- Purpose: the ground contact of a small walking robot's leg, on hard polished floors.
- It goes on a flat plastic prong by hand, and must stay on in walking yet be replaceable.
- Prong, measured up from its end: 29 mm long, 9.5 mm thick, 7.5 mm wide over three barbs and 5.9 mm at their waists. Above it the leg widens to 11 mm.
- The leg leans up to 26° outward as it stands, and also inward as it walks. The control reckons with a floor contact 7 mm below the middle of the prong's end, whatever the lean.
- Load: about 7 N in walking; 27 N when a foot is set down hard.
- 1,200 a year.

Grip and a soft landing call for rubber; natural rubber does both in a dry room.

A constant contact height at any lean means a ball centred on the prong's end, so the tip is a 7 mm radius sphere. It also leaves 7 mm of rubber under the prong for hard landings.

Above the ball, a Ø14 sleeve covers the prong's full 29 mm. Its socket is 6.7 × 8.7 mm, 0.8 mm smaller than the prong over its barbs in both directions. The rubber closes partway into the waists and holds without glue, and a worn foot can be pulled off. The thinnest wall, at the socket's corners, is 1.5 mm.

The foot is compression moulded, parted at its mouth. A plain blade as core forms the socket. The barbs are on the prong, so the core has no undercut and draws straight out.

The part in CadQuery (millimetres):

```python
"""Foot. Origin at the middle of its ball; the socket grips the shin's barbed prong."""

import cadquery as cq

INCH = 25.4
SHEET = INCH / 8  # polycarbonate
TIBIA, FOOT_D, FOOT_L, FOOT_SQUEEZE = 118, 14, 36, 0.8
ANKLE, TOE, PRONG_W = FOOT_L - TIBIA, FOOT_D / 2 - TIBIA, 7.5

foot = (
    cq.Workplane("XY")
    .circle(FOOT_D / 2)
    .extrude(ANKLE - TOE)
    .union(cq.Workplane("XY").sphere(FOOT_D / 2, angle2=0))
    .cut(
        cq.Workplane("XY")
        .rect(PRONG_W - FOOT_SQUEEZE, 3 * SHEET - FOOT_SQUEEZE)
        .extrude(ANKLE - TOE)
    )
)

result = foot
```
